This plate closes the back of a fan-cooled power module, passes 60 m³/h of air and keeps fingers out; 20,000 a year. The opening is 82.8 mm wide and 221 mm high. Seen from the front, positions are (right of the middle, above the inside floor).

Through it pass a mains plug of 15 x 52 mm at (24.9, 176), a signal plug of 15 x 18 at (24.9, 122) and a blade shroud of 28 x 42 at (20.4, 37). The shroud's 2.9 mm screws sit at (12.4, 11) and (12.4, 63). A 7 mm guide pin enters at (-28, 110), and an M4 earth stud is pressed in at (-20, 143).

M3 screws come through the case's top and bottom at 15 left and 20 right, 7 mm ahead of the rear face. Left of 27 mm from the middle, the cover's flanges occupy top and bottom. Conductive gaskets, 1 mm thick and fitted at 0.7 mm, seal both sides.

A flat sheet would have nowhere to take screws from above and below, so the plate becomes a shallow tray of 1 mm galvanised steel, pierced, collared and blanked in a die, then bent.

Lips at top and bottom lap inside the case. Their drawn collars give M3 threads 2.1 mm long, and the lips stop 1 mm short of the cover's flanges. The side flanges stand 0.7 mm inside the walls, which squeezes the gaskets. Another collar, with an 8 mm bore, guides the pin over 2.1 mm instead of the bare sheet's 1 mm.

Each plug's window is 1 mm larger than the plug, and the shroud's 0.5 mm. The rest of the face is filled with hexagons 5 mm across flats, with webs of about 1 mm. Some 320 of them open about 70 cm², so 60 m³/h leaves at 2.4 m/s, and no finger passes.

The model, in CadQuery:

```python
"""Rear plate. A tray: flanges stiffen its sides, lips take its screws, and a collar leads the shelf's guide pin in.

x = 0 is the middle, z = 0 lies 18 mm below the inside floor, and y runs rearward, with the plate's rear face at 368.
"""

import math

import cadquery as cq

T, BEND_R, FIT = 1, 1, 0.1
CORNER = T + BEND_R
CASE_X, CASE_BOTTOM, CASE_TOP, CASE_END = 42.4, 17, 240, 368
INNER_X, FLOOR, ROOF = CASE_X - T, CASE_BOTTOM + T, CASE_TOP - T
LAP_Z = (FLOOR + FIT, ROOF - FIT)  # cover and rear plate lap inside the case, which slides on a flat underside
COVER_EDGE = -27
REAR_SCREWS = [(x, 361) for x in (-15, 20)]  # in top and bottom
COLLAR_H = 1.1
GASKET_FITTED = 0.7
REAR_X, REAR_Z = INNER_X - GASKET_FITTED, (LAP_Z[0] + CORNER, LAP_Z[1] - CORNER)
REAR_FLANGE, REAR_LIP, LIP_EDGE, VENT_D, VENT_PITCH = 359, 354, COVER_EDGE + 1, 5, (5.2, 6.05)
GUIDE_HOLE, EARTH_STUD = (-28, 128, 8), (-20, 161, 4)  # x, z and diameter, in the rear plate
BOARD_T = 2
STANDOFF_L = 8
PLUG_H = 15
AC_PLUG = 194
AC_W = 52
SIGNAL_PLUG = 140
SIGNAL_W = 18
PLUGS = ((AC_PLUG, AC_W), (SIGNAL_PLUG, SIGNAL_W))
BLADES = (45, 65)
BLADE_W = 20
BLADE_RISE = 2
BUSH_AT = (sum(BLADES) / 2, BLADE_RISE + BLADE_W / 2)
BUSH_W = 42
BUSH_H = 28
BUSH_SCREW = (26, 8)
BOARD_FACE = CASE_X - STANDOFF_L - BOARD_T
REAR_WINDOWS = [(BOARD_FACE - PLUG_H / 2, z, PLUG_H + 1, w + 1) for z, w in PLUGS] + [(BOARD_FACE - BUSH_AT[1], BUSH_AT[0], BUSH_H + 0.5, BUSH_W + 0.5)]
BUSH_SCREWS = [(BOARD_FACE - BUSH_AT[1] - BUSH_SCREW[1], BUSH_AT[0] + s * BUSH_SCREW[0]) for s in (-1, 1)]


def fore(y):
    """The plane at depth y, seen from the front; it extrudes forward."""
    return cq.Workplane("XZ", origin=(0, y, 0))


def block(x, y, z, axis, r):
    """A block by its limits, with its two rear edges along the axis rounded."""
    return (
        cq.Workplane("XY", origin=(x[0], y[0], z[0]))
        .box(x[1] - x[0], y[1] - y[0], z[1] - z[0], centered=False)
        .edges(f"|{axis} and >Y")
        .fillet(r)
    )


def collars(body, plane, places, height, d=3):
    """Extruded holes; those of 3 are tapped M3, the guide pin's stays plain."""
    points = plane.pushPoints(places)
    outer = points.circle((d + T) / 2).extrude(height, combine=False)
    inner = points.circle(d / 2).extrude(height, combine=False)
    return body.union(outer).cut(inner)


REAR_HOLES = [EARTH_STUD, *[(x, z, 3.2) for x, z in BUSH_SCREWS]]


def vents():
    """Staggered hexagons wherever the rear plate's windows and screws leave room."""
    busy = [*REAR_WINDOWS, *[(x, z, d + 4, d + 4) for x, z, d in (GUIDE_HOLE, *REAR_HOLES)]]
    grid = [(VENT_PITCH[0] * (i - 6.5), VENT_PITCH[1] * (j + i % 2 / 2) + (FLOOR + ROOF) / 2) for i in range(14) for j in range(-17, 18 - i % 2)]
    return [(u, v) for u, v in grid if all(abs(u - x) > (w + VENT_D) / 2 + 1.5 or abs(v - z) > (h + VENT_D) / 2 + 1.5 for x, z, w, h in busy)]


# side flanges
flanges = block((-REAR_X, REAR_X), (REAR_FLANGE, CASE_END), REAR_Z, "Z", CORNER).cut(
    block((-REAR_X + T, REAR_X - T), (REAR_FLANGE, CASE_END - T), REAR_Z, "Z", BEND_R)
)

# top and bottom lips
LIP_X = (LIP_EDGE, REAR_X - CORNER)
lips = block(LIP_X, (REAR_LIP, CASE_END), LAP_Z, "X", CORNER).cut(
    block(LIP_X, (REAR_LIP, CASE_END - T), (LAP_Z[0] + T, LAP_Z[1] - T), "X", BEND_R)
)
plate = flanges.union(lips)

plate = collars(plate, cq.Workplane("XY", origin=(0, 0, LAP_Z[0])), REAR_SCREWS, T + COLLAR_H)
plate = collars(plate, cq.Workplane("XY", origin=(0, 0, LAP_Z[1])), REAR_SCREWS, -(T + COLLAR_H))
plate = collars(plate, fore(CASE_END), [GUIDE_HOLE[:2]], T + COLLAR_H, GUIDE_HOLE[2])

for x, z, w, h in REAR_WINDOWS:
    plate = plate.cut(fore(CASE_END).center(x, z).rect(w, h).extrude(T).edges("|Y").fillet(1))
for x, z, d in REAR_HOLES:
    plate = plate.cut(fore(CASE_END).center(x, z).circle(d / 2).extrude(T))

# VENT_D is across the flats
plate = plate.cut(fore(CASE_END).pushPoints(vents()).polygon(6, VENT_D / math.cos(math.pi / 6)).extrude(T))

result = plate
```
